A ball nut must drive both jaws of a gripper at once, through one block that rises 52 mm to close them. The datum is the axis of the two crank pins, on the screw's line. The pins are 10 mm thick, lie across, one on each side, and wander between 33 and 38 mm from the screw as the block rises. The cranks that hold them leave 43 mm free along each pin. Each is pushed up with 5.7 kN, and the two forces can differ by 2 kN, which must not tilt the nut. The nut is 28 mm thick and 26 mm long; its flange rests on the block 13 mm above the datum, with six M5 screws on a 38 mm circle, three towards each pin, 45° apart. The screw is 16 mm. Two fixed 16 mm rods stand 33 mm from the screw, in line with the pins' direction. Side plates leave 94 mm between them. One block is used per gripper, 1,000 a year.

The pins press on a line. With 5.7 kN on 42 mm of a 10 mm pin, the contact pressure is about 1,000 MPa, which soft steel would not bear for long. So the block is C45, milled, with the slots' lower flanks induction-hardened and ground.

Each slot is 10.08 mm high, starts 26 mm from the screw and is open at the end, which gives the pin its sideways travel. The lip under it is 12 mm thick: 5,700 × 11.8 / 1,000 mm³ = 67 MPa.

A yoke across the middle, 92 mm long and 60 mm deep, runs on the two rods. Its 18 mm bores take a plain bush at each end, with centres 40 mm apart. A difference of 2 kN at 38 mm makes 76 Nm, which is about 950 N per bush. The rods take that and the nut stays straight. Nut bore and guide bores are made in one set-up, so that screw and rods do not bind.

CAD program (CadQuery, mm):

```python
"""Crosshead."""

import math
import cadquery as cq

CHEEK_X = 47
FINGER_PIN = 10
GUIDE_ROD_X = 33
GUIDE_ROD_D = 16
YOKE_W = 28
YOKE_H = 60
PITCH = {5: 0.8}
CLEARANCE = {16: 17.5}
SCREW_D = 16

CROSSHEAD_W, CROSSHEAD_L, CROSSHEAD_H, CROSSHEAD_TOP, CROSSHEAD_SLOT = 42, 92, 30, 13, 26
NUT_D = 28
NUT_L = 26
NUT_SCREWS = [side + a for side in (90, 270) for a in (-45, 0, 45)]
PIN_SLOT_W = FINGER_PIN + 0.08

YOKE_L = 2 * (CHEEK_X - 1)
top = cq.Workplane("XY", origin=(0, 0, CROSSHEAD_TOP))

# the cross, with its inner corners rounded
body = (
    top.rect(YOKE_L, YOKE_W).extrude(-CROSSHEAD_H)
    .union(top.rect(CROSSHEAD_W, CROSSHEAD_L).extrude(-CROSSHEAD_H))
    .edges("|Z")
    .edges(cq.selectors.BoxSelector(
        (-CROSSHEAD_W / 2 - 1, -YOKE_W / 2 - 1, -YOKE_H),
        (CROSSHEAD_W / 2 + 1, YOKE_W / 2 + 1, YOKE_H),
    ))
    .fillet(9)
)

# the yoke
body = body.union(top.rect(YOKE_L, YOKE_W).extrude(-YOKE_H))

# nut bore, screw clearance and guide rod holes
body = body.cut(top.circle(NUT_D / 2).extrude(-NUT_L - 1))
body = body.cut(top.circle(CLEARANCE[SCREW_D] / 2).extrude(-YOKE_H - 1))
body = body.cut(
    top.pushPoints([(GUIDE_ROD_X, 0), (-GUIDE_ROD_X, 0)])
    .circle((GUIDE_ROD_D + 2) / 2)
    .extrude(-YOKE_H - 1)
)

# finger pin slots
for s in (1, -1):
    body = body.cut(
        cq.Workplane("XY")
        .box(60, 60 - CROSSHEAD_SLOT, PIN_SLOT_W)
        .translate((0, s * (60 + CROSSHEAD_SLOT) / 2, 0))
    )

# tapped holes for the nut screws
tap, length = 5, 10
drill_r = round(tap - PITCH[tap] + 0.01, 1) / 2
depth = length + 3 * PITCH[tap]
screw_hole = (
    cq.Workplane("XZ")
    .polyline([
        (0, 2),
        (tap / 2, 2),
        (tap / 2, -length),
        (drill_r, -length),
        (drill_r, -depth),
        (0, -depth - drill_r / math.tan(math.radians(59))),
    ])
    .close()
    .revolve(360, (0, 0), (0, 1))
)
for angle in NUT_SCREWS:
    a = math.radians(angle)
    body = body.cut(screw_hole.translate((38 / 2 * math.cos(a), 38 / 2 * math.sin(a), CROSSHEAD_TOP)))

result = body
```
